A thin plastic cargo pod under a drone needs four cross frames, 240 a year. They keep its shape and take its fixings.

Datum: the middle of the pod's section. The shell is 317.6 x 233.6 mm inside, with 12.3 mm corners.

- The two inner frames hang on M5 mounts from above at x ±132.
- The two outer frames stand on short legs, each with an M5 screw from below at x ±140. The front one also carries the door's hinge, M4 from below at x ±50.
- A 4 mm floor, 236 mm wide, lies on the bottom of the frames. A carton 220 mm wide and 180 mm high slides through above it.
- A 25 mm cargo strap is looped round the top of the rearmost frame, between frame and shell.

Worst load on one frame: 200 N spread over its bottom. The pod hangs in sea air.

Only one shape is cut: every frame gets the threads of all four places, so there is one program and no mixing up at assembly.

It is a hoop of 10 mm 6061 plate, 317.2 x 233.2 mm, which leaves 0.2 mm for glue inside the shell. The beams are 8 mm deep. With 200 N spread over the 301 mm bottom beam the moment is 7.5 N m, about 70 MPa in the middle and 105 at the M4 holes.

An 8 mm beam is too shallow for the M5 threads, so the corners are filled by gussets. At the hanging points there is 19 mm of metal for a 12 mm deep thread, and the carton still passes between them.

A slot 28 mm wide and 2 mm deep in the top edge lets the strap pass under the shell. The beam's underside dips by the same 2 mm, so it keeps its depth there. The edges under the strap are broken by hand, and the frame is clear anodised.

The part in CadQuery (millimetres):

```python
"""Pod frame."""

import math

import cadquery as cq

PITCHES = {3: 0.5, 4: 0.7, 5: 0.8, 6: 1.0, 8: 1.25, 12: 1.75}  # ISO coarse threads
GLUE = 0.2
LEG_SOCKET_END = 140
HANGER_T = 16
HANGER_X = LEG_SOCKET_END - HANGER_T / 2
POD_W = 320
POD_H = 236
POD_WALL = 1.2
POD_R = 13.5
POD_LEG_X = 140
POD_FRAME_T = 10
POD_FRAME_RIM = 8
POD_GUSSET = (36, 20)
POD_FRAME = (POD_W - 2 * (POD_WALL + GLUE), POD_H - 2 * (POD_WALL + GLUE))
LASH_SLOT = (28, 5)
LASH_DIP, LASH_DIP_L, LASH_RAMP = 2, 60, 15  # the strap is looped round the last frame's top beam, which dips to let it pass under the shell
DOOR_BOLT_X = 50
DAMPER_THREAD = 12
POD_LEG_THREAD = 12
SIDES = (1, -1)


def drill(body, plane, x, d, depth):
    points = [(s * x, 0) for s in SIDES]
    return body.copyWorkplane(cq.Workplane(plane)).pushPoints(points).hole(d, depth)


def tap(body, plane, x, d, depth):
    """Blind threads, drilled three pitches deeper."""
    body = drill(body, plane, x, d, depth)
    return drill(body, plane, x, d - PITCHES[d], depth + 3 * PITCHES[d])


def quarters(*corners):
    """The corners of the first quadrant, mirrored into all four."""
    return [(sx * x, sy * y) for sx, sy in ((1, 1), (-1, 1), (-1, -1), (1, -1)) for x, y in corners[:: sx * sy]]


(w, h), (wide, high) = (size / 2 for size in POD_FRAME), POD_GUSSET
top = cq.Plane(origin=(0, 0, h), xDir=(1, 0, 0), normal=(0, 0, 1))
bottom = cq.Plane(origin=(0, 0, -h), xDir=(1, 0, 0), normal=(0, 0, -1))

corner = [(w - POD_FRAME_RIM, h - high - 14), (w - wide + 6, h - high + 4), (w - wide, h - POD_FRAME_RIM)]
opening = cq.Workplane("XZ").polyline(quarters(*corner)).close().extrude(POD_FRAME_T / 2, both=True)

dip_z = h - POD_FRAME_RIM
dip_x = LASH_DIP_L / 2
ramp = LASH_DIP / math.tan(math.radians(LASH_RAMP))
dip = (
    cq.Workplane("XZ")
    .polyline([(-dip_x, dip_z), (dip_x, dip_z), (dip_x - ramp, dip_z - LASH_DIP), (ramp - dip_x, dip_z - LASH_DIP)])
    .close()
    .extrude(POD_FRAME_T / 2, both=True)
)

lash_slot = (
    cq.Workplane("XZ", origin=(0, 0, h - LASH_DIP + LASH_SLOT[1] / 2))
    .rect(*LASH_SLOT)
    .extrude(POD_FRAME_T / 2, both=True)
    .edges("|Y")
    .fillet(2)
)

part = (
    cq.Workplane("XZ")
    .rect(*POD_FRAME)
    .extrude(POD_FRAME_T / 2, both=True)
    .edges("|Y")
    .fillet(POD_R - POD_WALL)
    .cut(opening)
    .union(dip)
    .cut(lash_slot)
)
part = tap(part, top, HANGER_X, 5, DAMPER_THREAD)
part = tap(part, bottom, POD_LEG_X, 5, POD_LEG_THREAD)
part = drill(part, bottom, DOOR_BOLT_X, 4, POD_FRAME_RIM)

result = part
```
